- Tells two inductive switches how far a boom has swung. One cam for each direction, 120 a year.
- It sits on the boom's steel hub, 220 mm in diameter. Angles on the hub count from the point that faces the switches at mid-swing.
- On either side an 8 mm plate is welded to the hub. Its end stands at 79.6° and is taller than the cam.
- The switches are 18 mm across. Their faces stand 119 mm from the swing axis, one at level 0 and one 40 mm above it.
- They sense steel within 5 mm and answer about 1.5° before an edge arrives.
- Level 0 must respond from about 30° of swing, and the upper level at 60.5°. Both must stay covered up to the hard stop at 61°.
- Each cam needs about 2° of adjustment either way.

The bare hub is 9 mm from the switches, so they don't see it. A 6 mm plate rolled to the hub brings steel to 3 mm, well inside their range.

The plate is laser-cut from S235 in a T shape. A tongue 24 mm high starts at 30° and passes only the lower switch. From 62° a head 104 mm high covers both, which trips the upper one at 60.5°. Both end at 74°, far past the stop.

The head reaches equally far up and down. The same piece, turned over, therefore serves the other direction and still covers the upper switch.

Two slots of 14 x 6.6 mm take M6 screws. They allow 4 mm each way, or about 2° at the hub's surface.

A later response moves the cam towards the plate welded to the hub. An end at 78° would be only 3.1 mm, or 1.6°, from that plate, and the weld bead takes up that gap. The end at 74° leaves 10.8 mm: 4 mm to adjust and 6.8 mm for the weld.

The slots are at 68°, midway along the head, with 4.5 mm of steel beyond each end. The hub's designer is asked to move the four M6 holes for the two cams from 72° to 68° too. On holes at 72° a cam would sit 4° late, and even at its earliest setting the upper switch wouldn't trip before the stop.

The model, in OpenSCAD:

```openscad
// Swing cam.

$fn = 256;

CAM_TRACK = 40;
CAM_TONGUE = 24;
CAM_T = 6;
CAM_SLOT = 14;
// a switch answers 1.5 degrees before an edge; slots set it by 2 either way
CAM_SLOW = 30;
CAM_LIMIT = 62;
CAM_SCREW = 68;
CAM_END = 74;
HUB_D = 220;
CLEARANCE = 6.6;  // M6
SIDES = [-1, 1];
eps = 1;

cam_h = CAM_TONGUE + 2 * CAM_TRACK;

function polar(r, angle) = [r * cos(angle), r * sin(angle)];

module wedge(start, height) {
    linear_extrude(height, center = true)
        polygon([[0, 0], polar(HUB_D, start), polar(HUB_D, CAM_END)]);
}

module key_shape(length, width) {
    hull()
        for (s = SIDES)
            translate([s * (length - width) / 2, 0])
                circle(d = width);
}

module cam() {
    difference() {
        intersection() {
            union() {
                wedge(CAM_SLOW, CAM_TONGUE);
                wedge(CAM_LIMIT, cam_h);
            }
            cylinder(d = HUB_D + 2 * CAM_T, h = cam_h + 2 * eps, center = true);
        }
        cylinder(d = HUB_D, h = cam_h + 4 * eps, center = true);
        for (s = SIDES)
            rotate([0, 0, CAM_SCREW])
                translate([HUB_D / 2 - eps, 0, s * CAM_TRACK / 2])
                    rotate([90, 0, 90])
                        linear_extrude(CAM_T + 2 * eps)
                            key_shape(CAM_SLOT, CLEARANCE);
    }
}

cam();
```
